The outer body of a 27.6 kg mower floats, so that a bump moves it and is sensed. Datum: ground under the drive axle, x to the rear.

It rests on four rubber posts with M6 threads, tops at z 302: x -387 and 70, y ±185. Let it move 15 mm each way. An upper housing stands through it, x -443 to 60, y ±144, with buffers 7 mm thick on its front. Drive wheels: 310 mm across, axle z 155, y 245 to 296 each side. A tail arm, 8 mm thick, leaves at the rear centre. Its top is at z 152 behind the body, and it swings up 10 degrees about x 154, z 166.

Bump sensors under a deck at z 262 need 10 × 5 mm magnets 4 mm above it, at x -430, y ±172. Two side panels take three screws each. Bumps come at up to 0.8 m/s. Sun, rain. The van bay is 700 mm wide. 1,000 a year.

A bump at 0.8 m/s carries 27.6 × 0.8² / 2 = 9 J, and the body lives in the sun: ASA, tough and weatherproof. Injection moulding gives the post seats, magnet holders and arches in one piece with 3 mm walls.

The float sets the gaps. The wheel arches have 174 mm radius, which leaves 19 mm fore and aft of the tyre, 4 more than the travel. The opening for the housing is 551 × 336 mm, and its front edge lies about 16 mm ahead of the buffers.

At the front the deck would lie lower than the post tops, so two ridges rise over them. Wells sink the post screws, with 6.6 mm holes. The arches' legs lean 3.5 degrees so that the mould halves shut without rubbing. The slot for the tail arm is 40 mm wide and reaches z 162. At its top it leaves 16 mm each side of the arm, 1 more than the travel; a slot of 24 mm would leave 8, which is 7 short. With its top at z 152, an arm swung fully up would stop the body after about 7.5 mm of rearward travel; at z 162 the body moves its full 15 mm and still clears the arm by about 5. The width is 621 mm.

The part in FreeCAD (millimetres):

```python
"""Shell."""

import math
import FreeCAD as App
import Part
from FreeCAD import Vector


def tan(degrees):
    return math.tan(math.radians(degrees))


def polar(r, degrees):
    return r * math.cos(math.radians(degrees)), r * math.sin(math.radians(degrees))


def both(corners):
    """Corners on the +y side, and their mirror images."""
    return [*corners, *((c[0], -c[1], *c[2:]) for c in reversed(corners) if c[1])]


def box(x0, x1, y0, y1, r=0):
    return [(x0, y0, r), (x1, y0, r), (x1, y1, r), (x0, y1, r)]


SIDES = (-1, 1)
XZ = App.Placement(Vector(0, 0, 0), App.Rotation(Vector(1, 0, 0), 90))
WALL = 3
DRAFT = 1
CORNER = WALL / 2
LID_Z = 262
SKIRT_Z, HALF_WIDTH = 102, 310.5
SHELL_STATIONS = [
    ((-594, 0, 122), (-592, 0, 132), (-574, 0, 229), (-539, 0, 267), (-450, 0, 304), 5),
    ((-591, 80, 122), (-589, 79, 132), (-570, 70, 229), (-535, 60, 267), (-449, 40, 303), 5),
    ((-582, 153, 123), (-580, 151, 132), (-558, 133, 231), (-526, 114, 268), (-444, 75, 301), 5),
    ((-566, 212, 124), (-564, 209, 133), (-539, 185, 234), (-508, 160, 270), (-434, 104, 298), 5),
    ((-537, 258, 127), (-534, 252, 135), (-510, 226, 239), (-482, 195, 274), (-416, 126, 297), 5),
    ((-494, 285, 131), (-492, 274, 140), (-470, 251, 248), (-450, 214, 280), (-392, 140, 299), 5),
    ((-440, 297, 138), (-439, 286, 150), (-420, 263, 258), (-408, 223, 287), (-362, 146, 302), 5),
    ((-375, 303, 145), (-375, 288, 161), (-360, 266, 268), (-354, 227, 296), (-325, 148, 306), 5),
    ((-310, 306, 151), (-310, 290, 165), (-300, 268, 278), (-298, 230, 305), (-282, 148, 311), 5),
    ((-250, 307, 156), (-252, 293, 168), (-250, 269, 287), (-250, 232, 314), (-240, 148, 317), 5),
    ((-205, 307, 162), (-211, 297, 173), (-215, 268, 298), (-210, 235, 321), (-202, 148, 323), 8),
    ((-180, 306, 186), (-185, 302, 193), (-186, 270, 313), (-174, 238, 327), (-168, 148, 330), 25),
    ((-157, 305, 239), (-160, 303, 243), (-155, 278, 326), (-142, 241, 338), (-136, 148, 342), 45),
    ((-116, 304, 288), (-118, 302, 292), (-116, 285, 342), (-106, 243, 350), (-100, 148, 358), 50),
    ((-62, 304, 319), (-63, 302, 323), (-62, 288, 355), (-58, 245, 359), (-56, 148, 371), 50),
    ((0, 304, 330), (0, 302, 334), (0, 288, 360), (-2, 245, 363), (-12, 146, 376), 50),
    ((62, 304, 319), (63, 302, 323), (66, 285, 349), (54, 238, 360), (22, 136, 376), 50),
    ((116, 304, 288), (117, 301, 292), (117, 273, 322), (97, 217, 353), (44, 118, 375), 50),
    ((155, 303, 248), (153, 298, 254), (146, 250, 298), (126, 187, 346), (56, 96, 374), 50),
    ((183, 292, 212), (178, 279, 224), (165, 213, 280), (145, 150, 340), (62, 73, 373), 50),
    ((204, 245, 180), (193, 227, 198), (178, 160, 269), (158, 107, 336), (66, 50, 373), 50),
    ((221, 140, 157), (203, 126, 182), (188, 86, 264), (167, 56, 332), (68, 26, 373), 50),
    ((231, 0, 153), (207, 0, 178), (192, 0, 262), (170, 0, 331), (69, 0, 373), 50),
]
DECK_BLEND = 5
HUMP, HUMP_AT, HUMP_SLOPE = [(50, 108, 8), (104, 122, 25), (124, 50, 120)], (84, 369), 12
ARCH_Z, ARCH_R, ARCH_LIP = 149, 174, 13
SHUT_OFF = 3.5  # lean of the arches' legs, where the halves of the mould shut on each other
REAR_EDGE = [(170, 144), (184, 144), (201, 130), (217, 121), (218, 131), (240, 131)]  # (x, z) of the skirt behind the arch
ARM_SLOT = (40, 162)  # width and top of the slot for the tail arm, which stays clear through 15 of float, even swung up
OPENING = [(-467, 85, 45), (-412, 168, 90), (84, 168, 110)]  # corners (x, y, radius) round the upper housing
COLLAR_FOOT = ((-467, 277), (84, 338))  # lower edge of the collar in the opening
NOSE_ROWS = [(-608, 125, 102), (-604, 120, 167), (-572, 105, 213)]  # bumper pad: x of its face, half width, z
RIDGE_FOOT = [(-512, 122, 10), (-512, 184, 16), (-440, 217, 120), (-350, 224, 5), (-312, 146, 5)]
RIDGE_AT, RIDGE_SLOPE, RIDGE_HIGH = (-387, 319.5), 14.5, 44
RIDGE_NOSE = [(-522, 256), (-494, 287, 45), (-420, 315)]  # (x, z, radius) of the blend down to the deck
POSTS = [(x, s * 185) for x in (-387, 70) for s in SIDES]
POST_HIGH = 40
POST_WELL = 17
MAGNET_SEAT = 10.1
BUMP_MAGNETS = [(-430, s * 172) for s in SIDES]
DECK_SLOTS = (106, 60, 18, 7)  # x, y, length, width
PANEL_FRAME = Vector(-300, -299, 200), Vector(-0.045, -1, 0.14)  # a point of the left side panel's plane, and its normal
PANEL_SCREWS = [(-328, 223), (-262, 236), (-362, 168)]
TUB = both([(-480, 205, 55), (136, 205, 70)])


def peg(x, y, d, root, tip, draft=DRAFT):
    """A moulded post or cored hole along z: d across at its tip, wider at its root."""
    wide = d + 2 * abs(tip - root) * tan(draft)
    r0, r1 = (wide / 2, d / 2) if root < tip else (d / 2, wide / 2)
    return Part.makeCone(r0, r1, abs(tip - root), Vector(x, y, min(root, tip)))


def rod(x, y, d, z0, z1):
    """A cylinder along z."""
    return Part.makeCylinder(d / 2, z1 - z0, Vector(x, y, z0))


def placed(shape, z, plane=App.Placement()):
    """Puts a shape drawn in XY on a plane, at the height z over it."""
    shape.Placement = plane * App.Placement(Vector(0, 0, z), App.Rotation())
    return shape


def rounded(corners, grow=0):
    """An outline from corners (x, y) or (x, y, radius), grown outward by grow."""
    spots = [Vector(c[0], c[1], 0) for c in corners]
    hand = math.copysign(1, sum(a.cross(b).z for a, b in zip(spots, spots[1:] + spots[:1])))
    arcs = []
    for k, c in enumerate(corners):
        back = (spots[k] - spots[k - 1]).normalize()
        on = (spots[(k + 1) % len(spots)] - spots[k]).normalize()
        a, b = (Vector(v.y, -v.x, 0) * hand for v in (back, on))
        at = spots[k] + (a + b) * (grow / (1 + a.dot(b)))
        if len(c) < 3 or not c[2]:
            arcs.append([at])
            continue
        r = max(c[2] + grow * math.copysign(1, back.cross(on).z * hand), 0.4)
        half = math.acos(back.dot(on)) / 2
        arcs.append([
            at - back * (r * math.tan(half)),
            at + (on - back).normalize() * (r / math.cos(half) - r),
            at + on * (r * math.tan(half)),
        ])
    edges = []
    for arc, following in zip(arcs, arcs[1:] + arcs[:1]):
        if len(arc) > 1:
            edges.append(Part.Arc(*arc).toShape())
        edges.append(Part.LineSegment(arc[-1], following[0]).toShape())
    return Part.Wire(edges)


def tapered(corners, root, tip, grow=0, draft=DRAFT):
    """A drafted prism: the outline, grown by grow, at its tip, and wider at its root."""
    ends = [(root, grow + abs(tip - root) * tan(draft)), (tip, grow)]
    return Part.makeLoft([placed(rounded(corners, g), z) for z, g in ends], True, True)


def halfway(edge):
    """The parameter at the middle of an edge's length."""
    return edge.getParameterByLength(edge.Length / 2)


def inside_corners(part, least=40, looking=0):
    """The edges at which two faces of a part meet in a hollow and turn by least degrees or more; looking: 1 for those that open upward only, -1 downward."""
    normals, corners = {}, []
    for face in part.Faces:
        for edge in face.Edges:
            if edge.Degenerated:
                continue
            t = halfway(edge)
            u, v = face.Surface.parameter(edge.valueAt(t))
            normal = face.normalAt(u, v)
            other = normals.setdefault(edge.hashCode(), normal)
            along = edge.tangentAt(t) * (-1 if edge.Orientation == "Reversed" else 1)
            if math.degrees(normal.getAngle(other)) > least and normal.cross(other).dot(along) < 0 and (normal + other).z * looking >= 0:
                corners.append(edge)
    return corners


def level(edge, z):
    """Whether an edge lies at the height z."""
    return all(abs(edge.valueAt(t).z - z) < 0.01 for t in (edge.FirstParameter, halfway(edge), edge.LastParameter))


def between(edge, x0, x1):
    """Whether the middle of an edge lies between x0 and x1."""
    return x0 <= edge.valueAt(halfway(edge)).x <= x1


def spline(points, start, end):
    """A cubic edge through points at the parameters 0, 1, 2..., with the derivatives start and end at its ends."""
    last = len(points) - 1
    slopes, factors = [start], [0]
    for i in range(1, last):
        factor = 1 / (4 - factors[-1])
        slopes.append(((points[i + 1] - points[i - 1]) * 3 - slopes[-1]) * factor)
        factors.append(factor)
    slopes.append(end)
    for i in range(last - 1, 0, -1):
        slopes[i] = slopes[i] - slopes[i + 1] * factors[i]
    after = [p + m * (1 / 3) for p, m in zip(points, slopes)]
    before = [p - m * (1 / 3) for p, m in zip(points, slopes)]
    inner = [after[i] * 2 - before[i + 1] for i in range(1, last)]
    poles = [points[0], after[0], *inner, before[last], points[last]]
    curve = Part.BSplineCurve()
    curve.buildFromPolesMultsKnots(poles, [4] + [1] * (last - 1) + [4], [float(i) for i in range(last + 1)], False, 3)
    return curve.toShape()


def hoop(points):
    """A closed, symmetric curve through the points of its +y half."""
    halves = [[Vector(p.x, s * p.y, p.z) for p in points] for s in SIDES]
    return Part.Wire([spline(h, Vector(0, h[1].y, 0), Vector(0, -h[-2].y, 0)) for h in halves])


def inset(rings, wall):
    """The rings of a skin, moved inward by wall; the first and last stay level."""
    out = []
    for k, ring in enumerate(rings):
        row = []
        for j, p in enumerate(ring):
            along = ring[j + 1] - ring[j - 1] if 0 < j < len(ring) - 1 else Vector(0, -1 if j else 1, 0)
            ways = [
                p - rings[k - 1][j] if k else rings[1][j] - p,
                rings[k + 1][j] - p if k < len(rings) - 1 else p - rings[k - 1][j],
            ]
            a, b = (along.cross(w).normalize() for w in ways)
            move = (a + b) * (wall / (1 + a.dot(b)))
            row.append(p + (move if 0 < k < len(rings) - 1 else Vector(move.x, move.y, 0)))
        out.append(row)
    return out


def smooth(hoops):
    return Part.makeLoft(hoops, False, False, False, 8).Faces


def skin(rings, blends):
    """A solid through rings from the bottom up: ruled between them, creased at each, or blended where blends gives sizes."""
    def size(k):
        return blends.get(k, [0] * len(rings[0]))

    last = hoop(rings[0])
    faces = [Part.Face(last)]
    for k in range(1, len(rings)):
        hoops = [hoop(rings[k])]
        if k in blends:
            legs = [
                [p + (q - p).normalize() * min(r, 0.85 * (q - p).Length * r / (r + s)) for p, q, r, s in zip(rings[k], rings[n], size(k), size(n))]
                for n in (k - 1, k + 1)
            ]
            crown = [(a + p * 2 + b) * 0.25 for a, p, b in zip(legs[0], rings[k], legs[1])]
            hoops = [hoop(legs[0]), hoop(crown), hoop(legs[1])]
            faces += smooth(hoops)
        if k == 1:
            waist = hoop([(a + b) * 0.5 for a, b in zip(rings[0], rings[1])])
            faces += smooth([last, waist, hoops[0]])
        else:
            faces += Part.makeLoft([last, hoops[0]], False, True).Faces
        last = hoops[-1]
    faces.append(Part.Face(last))
    sewn = Part.makeCompound(faces)
    sewn.sewShape()
    body = Part.Solid(sewn.Shells[0])
    if not body.isValid():
        body.fix(1e-7, 1e-7, 1e-7)
    return body


def shell_skin(wall=0):
    """The sculpted body of the shell, wall inside its outer face, running on below the skirt."""
    skirt, ledge, shoulder, edge, inner = ([Vector(*row[k]) for row in SHELL_STATIONS] for k in range(5))
    foot = []
    for j, p in enumerate(skirt):
        along = skirt[j + 1] - skirt[j - 1] if 0 < j < len(skirt) - 1 else Vector(0, -1 if j else 1, 0)
        out = Vector(-along.y, along.x, 0).normalize() * ((p.z - SKIRT_Z + 20) * tan(9 - 2 * j if j < 4 else 1.2))
        foot.append(Vector(p.x, p.y, SKIRT_Z - 20 - wall) + out)
    cap = [Vector(-190 + 0.8 * (p.x + 190), 0.7 * p.y, 390 - wall) for p in inner]
    rings = [foot, skirt, ledge, shoulder, edge, inner, cap]
    return skin(inset(rings, wall) if wall else rings, {3: [row[5] for row in SHELL_STATIONS], 4: [DECK_BLEND] * len(edge)})


def arch(r):
    """The side outline of a wheel arch, with drafted legs."""
    x, z = polar(r, SHUT_OFF)
    low = SKIRT_Z - 40
    flare = x + (ARCH_Z + z - low) * tan(SHUT_OFF)
    spots = [Vector(*p, 0) for p in [(-flare, low), (flare, low), (x, ARCH_Z + z), (0, ARCH_Z + r), (-x, ARCH_Z + z)]]
    return Part.Wire([
        Part.LineSegment(spots[0], spots[1]).toShape(),
        Part.LineSegment(spots[1], spots[2]).toShape(),
        Part.Arc(*spots[2:]).toShape(),
        Part.LineSegment(spots[4], spots[0]).toShape(),
    ])


def across(outline, half=400):
    """A side outline (x, z), extruded across the whole width."""
    return placed(Part.Face(outline), -half, XZ).extrude(Vector(0, -2 * half, 0))


def ridge_top():
    return App.Placement(Vector(RIDGE_AT[0], 0, RIDGE_AT[1]), App.Rotation(Vector(0, 1, 0), -RIDGE_SLOPE))


def ridge(wall):
    """The raised ridge over the +y front post."""
    outline = [(x - RIDGE_AT[0], y, r + 16) for x, y, r in RIDGE_FOOT]
    rows = [(-RIDGE_HIGH - wall, 1 - wall), (-6 - wall / 2, -10 - wall), (-wall, -18 - wall / 2)]
    body = Part.makeLoft([placed(rounded(outline, g), z, ridge_top()) for z, g in rows], True, True)
    return body.common(across(rounded([*RIDGE_NOSE, (-250, 380), (-250, 200), (RIDGE_NOSE[0][0], 200)], -wall)))


def nose(wall):
    rows = [(NOSE_ROWS[0][0] - 1, NOSE_ROWS[0][1] + 1, SKIRT_Z - 15 - wall), *NOSE_ROWS[1:]]
    outlines = [
        placed(rounded(both([(x, 30, 300), (x + 9, y, 5), (x + 55, y + 22)]), -wall), z - wall * (0 < k))
        for k, (x, y, z) in enumerate(rows)
    ]
    return Part.makeLoft(outlines, True, True)


def hump(wall):
    """The raised deck behind the opening."""
    top = App.Placement(Vector(HUMP_AT[0], 0, HUMP_AT[1]), App.Rotation(Vector(0, 1, 0), HUMP_SLOPE))
    outline = [(x - HUMP_AT[0], y, r) for x, y, r in both(HUMP)]
    rows = [(-34 - wall, 26 - wall), (-3 - wall * 0.7, 7 - wall * 0.7), (-wall, -wall / 3)]
    return Part.makeLoft([placed(rounded(outline, g), z, top) for z, g in rows], True, True)


def collar(grow, drop):
    """The opening for the upper housing, grown by grow, down to drop under the collar's lower edge."""
    (x0, z0), (x1, z1) = COLLAR_FOOT
    slope = (z1 - z0) / (x1 - x0)
    below = across(rounded([(x0 - 50, z0 - 50 * slope - drop), (x1 + 50, z1 + 50 * slope - drop), (x1 + 50, 200), (x0 - 50, 200)]))
    return tapered(both(OPENING), 420, LID_Z - 10, grow - 1).cut(below)


def shell_form(wall=0):
    """The shell as a full body, wall inside its outer face."""
    section = rounded(both([
        (SKIRT_Z - 18 - wall, HALF_WIDTH + 18 * tan(DRAFT) - wall),
        (SKIRT_Z + 300, HALF_WIDTH - 300 * tan(DRAFT) - wall),
    ]))  # (z, y)
    upright = App.Placement(Vector(0, 0, 0), App.Rotation(Vector(0, 1, 0), -90))
    sides = placed(Part.Face(section), -300, upright).extrude(Vector(-600, 0, 0))
    lips = across(arch(ARCH_R + ARCH_LIP - wall)).common(sides)
    left = ridge(wall)
    right = left.mirror(Vector(0, 0, 0), Vector(0, 1, 0))
    form = shell_skin(wall).fuse([lips, nose(wall), hump(wall), left, right])
    form = form.cut(collar(wall, 0 if wall else 5))
    return form.cut([peg(x, y, POST_WELL + 2 * wall, 400, LID_Z + POST_HIGH + WALL - wall) for x, y in POSTS])


def shell_trim():
    """All that lies below the shell's lower edge."""
    edge = [(-700, SKIRT_Z), (REAR_EDGE[0][0] - 1, SKIRT_Z), *REAR_EDGE, (330, REAR_EDGE[-1][1])]
    low = across(rounded([*edge, (330, 0), (-700, 0)]))
    arches = across(arch(ARCH_R)).cut(across(arch(2 * ARCH_R), TUB[0][1] + 10))
    slot = tapered(box(190, 330, -ARM_SLOT[0] / 2, ARM_SLOT[0] / 2), SKIRT_Z, ARM_SLOT[1], draft=5)
    return low.fuse([arches, slot])


def panel_holes():
    """The holes for the side panels' screws, square to the panels."""
    origin, normal = PANEL_FRAME
    holes = []
    for x, z in PANEL_SCREWS:
        y = origin.y - (normal.x * (x - origin.x) + normal.z * (z - origin.z)) / normal.y
        hole = Part.makeCylinder(3.4 / 2, 30, Vector(x, y, z), normal * -1)
        holes += [hole, hole.mirror(Vector(0, 0, 0), Vector(0, 1, 0))]
    return holes


def deck_slots():
    x, y, long, wide = DECK_SLOTS
    return [tapered(box(x - long / 2, x + long / 2, s * y - wide / 2, s * y + wide / 2, 3), 380, 352, draft=2) for s in SIDES]


def moulded_shell():
    # magnet holders of the bump sensors
    above = placed(Part.makeBox(200, 400, 50, Vector(-100, -200, 0)), -1.5, ridge_top())
    posts = [peg(x, y, 14, 330, LID_Z + 4).cut(above) for x, y in BUMP_MAGNETS]

    shell = shell_form()
    feet = [
        e for e in inside_corners(shell, 45, looking=1)
        if isinstance(e.Curve, Part.BSplineCurve) and between(e, NOSE_ROWS[-1][0] + 20, ARCH_R + ARCH_LIP)
    ]  # of the arches' lips, the ridges and the raised deck
    shell = shell.makeFillet(WALL / 3, feet)
    shell = shell.cut([shell_form(WALL), shell_trim()])
    corners = [
        e for e in inside_corners(shell, 60, looking=-1)
        if e.Length > 30 and between(e, NOSE_ROWS[0][0], ARCH_R + ARCH_LIP)
    ]  # behind the collar, the wells and the arches' lips
    floors = [e for e in inside_corners(shell) if level(e, LID_Z + POST_HIGH + WALL)]
    shell = shell.makeFillet(CORNER, corners + floors)
    steps = [e for e in inside_corners(shell, 38, looking=-1) if e.Length > 60]  # behind the skirt's step and the raised deck
    shell = shell.makeFillet(CORNER, steps)
    shell = shell.fuse(posts)

    holes = deck_slots()
    for x, y in BUMP_MAGNETS:
        holes.append(rod(x, y, MAGNET_SEAT, LID_Z, LID_Z + 9))
        holes.append(peg(x, y, 8, LID_Z + 8, LID_Z + 42, draft=0.6))
    for x, y in POSTS:
        holes.append(rod(x, y, 6.6, LID_Z + POST_HIGH - 1, LID_Z + POST_HIGH + WALL + 1))
    return shell.cut(holes)


def make_shell():
    return moulded_shell().cut(panel_holes())


result = make_shell()
Part.show(result)
```
